A small gimbal motor turns its camera holder through this cap, which also ends the travel. Measured from the holder's face, a steel ring (bore 18.8 mm, outside 20 mm) starts at 1.2 mm and is bonded on; the 17.4 mm bore magnet inside it starts at 2.8 mm. The holder's three M1.6 screws, on a 14.8 mm circle at 60°, 180° and 300° from the rear, reach 1.65 mm past its face, and a 1 mm pin stands at 120°. The shaft's press seat is 6.02 mm. Fixed parts inside are a 9 mm bearing from 1.1 mm, a hub from 1.9 mm, windings from 2.1 mm, and a stop tooth at the rear whose tip is at 0.9 mm. The tooth lies between radii 4.51 and 5.18, with 0.75 mm end radii centred 30° apart on radius 4.85. It must stop the cap 4° beyond ±120° and take 0.12 N·m. 1,500 a year.

Fixed parts come within 2 mm of the holder's face, so the cap is a stepped disc. Its web is 1.7 mm thick, which gives the M1.6 screws nearly five threads and stays 0.4 mm off the windings. Round the shaft it thins to 0.9 mm to clear the bearing by 0.2 mm.

A spigot of 18.76 mm centres the steel ring for bonding, and its end locates the magnet.

The stop is an arc groove 1.5 mm wide on a 4.85 mm radius, 278° between end centres. Take off the tooth's 30° and 248° remain, which is ±124°. The 25 N at its end presses on about 0.53 × 0.8 mm, or 58 MPa, well below yield. The groove's floor is 0.7 mm.

Aluminium 6061-T6 keeps the turning mass low. Spigot, recess and shaft seat are turned in one chucking so that the magnet runs true; then the groove is milled, the holes are drilled and the cap is anodised with its shaft seat plugged, since a 10 µm coating would close that bore by about 0.01 mm and the press is only 0.02 mm.

The model, in FreeCAD:

```python
"""Rotor cap."""

import math

import FreeCAD as App
import Part
from FreeCAD import Vector

PITCH_RANGE, OVERTRAVEL = 120, 4
SCREW_D = 1.6
PIN_D = 1
GLUE = 0.04
LEAD_IN = 0.3
SHORT_LEAD_IN = 0.2
DRUM_D = 20
SEAM = 0.15
CAP_X = 8.2
CAP_RIM = 1.2
CAP_T, CAP_WEB, CAP_SPIGOT, CAP_RECESS_D, CAP_RELIEF_D = 0.9, 1.7, 1.6, 17.4, 9.3  # the web takes the holder's screws
CHEEK_PCD, CHEEK_ANGLE, CHEEK_PIN_ANGLE = 14.8, 60, 120
FLUX_BORE = 18.8
INNER_RING_D = 6
STOP_R, STOP_W, STOP_X, STOP_CLEAR, STOP_HALF = 4.85, 1.5, 9.1, 0.2, 15
STOP_GROOVE_HALF, STOP_FLOOR = STOP_HALF + PITCH_RANGE + OVERTRAVEL, STOP_X - STOP_CLEAR - CAP_X


def polar(radius, angle, z=0):
    a = math.radians(angle)
    return Vector(radius * math.cos(a), radius * math.sin(a), z)


def turned(profile):
    """A half section of (radius, height) points, to be revolved about Z."""
    points = [Vector(r, 0, z) for r, z in profile]
    return Part.Face(Part.makePolygon(points + points[:1]))


def stop_arc(half):
    """The groove for the stop's tooth: an arc of so many degrees to each side of the rear."""
    inner, outer = STOP_R - STOP_W / 2, STOP_R + STOP_W / 2
    end = polar(STOP_R, half) + polar(STOP_W / 2, half + 90)
    start = polar(STOP_R, -half) + polar(STOP_W / 2, -half - 90)
    arcs = [
        Part.Arc(polar(outer, -half), polar(outer, 0), polar(outer, half)),
        Part.Arc(polar(outer, half), end, polar(inner, half)),
        Part.Arc(polar(inner, half), polar(inner, 0), polar(inner, -half)),
        Part.Arc(polar(inner, -half), start, polar(outer, -half)),
    ]
    return Part.Face(Part.Wire([arc.toShape() for arc in arcs]))


def cap_section():
    bore, rim, spigot, top = INNER_RING_D / 2, DRUM_D / 2, (FLUX_BORE - GLUE) / 2, CAP_RIM + CAP_SPIGOT
    return [(bore + SHORT_LEAD_IN, 0), (rim - SEAM, 0), (rim, SEAM), (rim, CAP_RIM - SEAM), (rim - SEAM, CAP_RIM), (spigot, CAP_RIM), (spigot, top - LEAD_IN),
            (spigot - LEAD_IN / 2, top), (CAP_RECESS_D / 2, top), (CAP_RECESS_D / 2, CAP_WEB), (CAP_RELIEF_D / 2, CAP_WEB),
            (CAP_RELIEF_D / 2, CAP_T), (bore, CAP_T), (bore, SHORT_LEAD_IN)]


cap = turned(cap_section()).revolve(Vector(0, 0, 0), Vector(0, 0, 1), 360)
groove = stop_arc(STOP_GROOVE_HALF).translated(Vector(0, 0, STOP_FLOOR))
cap = cap.cut(groove.extrude(Vector(0, 0, CAP_WEB)))
for i in range(3):
    cap = cap.cut(Part.makeCylinder(SCREW_D / 2, CAP_WEB + 2, polar(CHEEK_PCD / 2, CHEEK_ANGLE + i * 120, -1)))
cap = cap.cut(Part.makeCylinder(PIN_D / 2, CAP_WEB + 2, polar(CHEEK_PCD / 2, CHEEK_PIN_ANGLE, -1)))

result = cap
Part.show(result)
```
